Six of these pins carry the swinging links of a pallet truck's lift, so 3000 are needed a year. Each passes through two 12 mm steel plates, 21 mm apart, with 20 mm reamed holes, and between them through a bronze bush of 20 mm bore, up to 20 long, with a 2 mm wide grease groove at its middle. The plates swing 40° about the bush at every lift. The pin carries about 7 kN laden and roughly 15 kN when the truck crosses a floor step. Mechanics grease the joint in place through an M6 nipple, and can reach only one end of the pin.

Slow swinging under load wears a soft pin, so I take 42CrMo4, turned, hardened and tempered, then ground to 19.95. That leaves 0.05 in the bush.

The plates are 33 apart between centres. With 15 kN spread over the 20 mm bush the bending moment is 15 kN x 5.75 mm = 86 N·m, or 110 MPa in a 20 mm section before the small holes are counted. Hardened steel has plenty in hand.

Circlips hold the pin, so it comes out with pliers. Their grooves are 19 in diameter and 1.3 wide and start 0.3 outside the plates. With 4 mm beyond each plate, the pin is 53 long.

Grease enters at one end. Behind the M6 thread a 3 mm hole runs just past the middle, where one 2.5 mm cross hole leads into the bush's groove. The other end stays solid.

The part in CadQuery (millimetres):

```python
"""Link pin."""

import cadquery as cq

PLAY = 0.05
PLATE = 12
PITCH = {3: 0.5, 4: 0.7, 5: 0.8, 6: 1, 8: 1.25, 10: 1.5, 12: 1.75, 16: 2}
CIRCLIP = {10: (9.6, 1, 1.8), 16: (15.2, 1, 2.2), 20: (19, 1.2, 2.6), 25: (23.9, 1.2, 3)}  # DIN 471: groove, thickness, width
GROOVE = 1.3
EYE_GAP = 21
LINK_SPAN = EYE_GAP + 2 * PLATE


def drilled(body, d, top, depth):
    """A blind hole that ends in the drill's point."""
    bottom = top - depth
    drill = (
        cq.Workplane("XZ")
        .polyline([(0, top), (d / 2, top), (d / 2, bottom), (0, bottom - 0.3 * d)])
        .close()
        .revolve(360, (0, 0, 0), (0, 1, 0))
    )
    return body.cut(drill)


def tapped(body, d, depth):
    """A blind thread; its core hole runs three pitches deeper."""
    return (
        body.faces(">Z").workplane(origin=(0, 0, 0)).hole(d, depth)
        .faces(">Z").workplane(origin=(0, 0, 0)).hole(round(d - PITCH[d], 1), depth + 3 * PITCH[d])
    )


def clipped_pin(d, grip):
    """A ground pin with a DIN 471 groove each side of what it passes."""
    seat, end, shank, groove = grip / 2 + 0.3, grip / 2 + 4, (d - PLAY) / 2, CIRCLIP[d][0] / 2
    half = [
        (shank, seat),
        (groove, seat),
        (groove, seat + GROOVE),
        (shank, seat + GROOVE),
        (shank, end - 0.8),
        (shank - 0.8, end),
        (0, end),
    ]
    return (
        cq.Workplane("XZ")
        .polyline([(x, -z) for x, z in reversed(half)] + half)
        .close()
        .revolve(360, (0, 0, 0), (0, 1, 0))
    )


def make_link_pin():
    pin = clipped_pin(20, LINK_SPAN)
    end = LINK_SPAN / 2 + 4
    pin = tapped(pin, 6, 7)  # grease nipple
    pin = drilled(pin, 3, end, end + 2)
    return pin.cut(cq.Workplane("YZ").circle(2.5 / 2).extrude(10))


result = make_link_pin()
```
